This cover closes the sloping back of a robot's elbow, over a motor and its leads. One per robot, 2,000 a year.

Datum: the joint face, with u measured down the slope from its upper edge and v from the centreline. The face is 150 mm long and 110 mm wide. Its opening runs from u = 10 to 142 and v = ±43. M4 threads, 8 mm deep, are at u = 14, v = ±48; u = 95, v = ±49; and u = 138, v = ±47. A gasket 0.8 mm thick when squeezed lies between.

Motor leads need 17 mm of room above the face near u = 100, v = -30. When the elbow folds right over, the upper arm passes close by. Stay under a plane that starts 3 mm above the face at u = 0 and climbs at 35° with u, and nowhere exceed 35 mm.

Expect coolant, chips and 1 m of water, which is about 110 N over the opening.

The leads want height in the lower half, and the passing arm forbids it at the upper edge. So the roof is a wedge. It climbs from the upper edge at about 34°, just under the limiting plane, then rises gently from about 17 to 26 mm at u = 125, and falls steeply to the lower end. Near u = 100 this leaves about 21 mm inside, over leads that need 17.

Such a shape can't be folded from sheet without seams. A pressure die casting in A380 makes it in one piece, stiff enough to hold a gasket on six screws. Walls are 2.5 mm, but 2.1 mm round the screw notches, and the sides have 3° of draft to leave the die.

The rim is 147 by 108.6 mm, just inside the edge of the face. The screw heads sit in notches only 3.2 mm above the joint, so the screws stay short. The notches are open above, where a driver reaches the screws, and out through the side walls. The outer edges of the roof are rounded by 3.5 mm.

The model, in CadQuery:

```python
"""Elbow cover. x is u and y is v; z = 0 is its underside, which lies on the gasket, 0.8 mm above the elbow's face."""

import math
import cadquery as cq

COVER_DRAFT = 3
COVER_WALL = 2.5
CLEAR = {2: 2.4, 3: 3.4, 4: 4.5, 5: 5.5, 6: 6.6, 8: 9, 10: 11}
ELBOW_COVER_L = 148
ELBOW_COVER_HALF = 54.3
# x, y and the direction in which the notch opens
ELBOW_SCREWS = [(u, side * y, side * way) for u, y, way in ((14, 48, 135), (95, 49, 90), (138, 47, 45)) for side in (-1, 1)]
ELBOW_ROOF = [(-20, -20, 6), (164, -22, 6), (125, 17, 9), (26, 6.5, 10)]


def tangents(circles):
    """Where a band leaves each circle (x, y, r) for the next; counter-clockwise, r negative in a hollow."""
    spans = []
    for (x0, y0, r0), (x1, y1, r1) in zip(circles, circles[1:] + circles[:1]):
        a = math.atan2(y1 - y0, x1 - x0) - math.acos((r0 - r1) / math.hypot(x1 - x0, y1 - y0))
        spans.append(((x0 + r0 * math.cos(a), y0 + r0 * math.sin(a)), (x1 + r1 * math.cos(a), y1 + r1 * math.sin(a))))
    return spans


def outline(plane, circles, inset=0.0):
    """The wire of a band laid round the circles, drawn on a workplane."""
    spans = tangents([(x, y, r - inset) for x, y, r in circles])
    band = plane.moveTo(*spans[0][0])
    for (_, b), (c, _) in zip(spans, spans[1:] + spans[:1]):
        band = band.lineTo(*b).tangentArcPoint(c, relative=False)
    return band.close()


def corners(x0, x1, y0, y1, r):
    return [(x0 + r, y0 + r, r), (x1 - r, y0 + r, r), (x1 - r, y1 - r, r), (x0 + r, y1 - r, r)]


def dish(circles, high, inset=0.0, below=0.0):
    return outline(cq.Workplane(origin=(0, 0, -below)), circles, inset).extrude(high + below, taper=COVER_DRAFT)


def notches(points, d, z0, z1, round_floor=0.0):
    """A hollow round each screw that opens toward the rim, or out over its corner."""
    tools = []
    for x, y, way in points:
        a = math.radians(way)
        end = (x + 12 * math.cos(a), y + 12 * math.sin(a), d / 2 + (3 if round_floor else 6))
        notch = outline(cq.Workplane(origin=(0, 0, z0)), [(x, y, d / 2), end]).extrude(z1 - z0, taper=-COVER_DRAFT)
        if round_floor:
            notch = notch.faces("<Z").edges().fillet(round_floor)
        tools.append(notch)
    return tools


def cored_holes(points, top):
    """The pins that form the M4 screw holes."""
    d = CLEAR[4] + 0.06 * (top + 1)
    return [cq.Workplane(obj=cq.Solid.makeCone(d / 2, CLEAR[4] / 2, top + 1, cq.Vector(x, y, -1))) for x, y, _ in points]


def round_top(part, r):
    """Round the rim of the roof, but not the seams across it."""
    top = part.faces().filter(lambda f: f.normalAt().z > 0.5)
    return top.edges("(not |Y) or <X or >X").fillet(r)


NOTCH, BOSS = 8.8, 13
ELBOW_COVER, ELBOW_COVER_SEAT = corners(1, ELBOW_COVER_L, -ELBOW_COVER_HALF, ELBOW_COVER_HALF, 9), 3.2


def elbow_cover_form(inset, below, hollows):
    roof = outline(cq.Workplane("XZ", origin=(0, 60, 0)), ELBOW_ROOF, inset).extrude(120)
    form = round_top(dish(ELBOW_COVER, 30, inset, below).intersect(roof), 3.5 - inset)
    for hollow in hollows:
        form = form.cut(hollow)
    return form


def make_elbow_cover():
    outside = elbow_cover_form(0, 0, notches(ELBOW_SCREWS, NOTCH, ELBOW_COVER_SEAT, 30, 0.7))
    inside = elbow_cover_form(COVER_WALL, 1, notches(ELBOW_SCREWS, BOSS - 0.6, -2, 30))
    cover = outside.cut(inside)
    for pin in cored_holes(ELBOW_SCREWS, ELBOW_COVER_SEAT):
        cover = cover.cut(pin)
    return cover


result = make_elbow_cover()
```
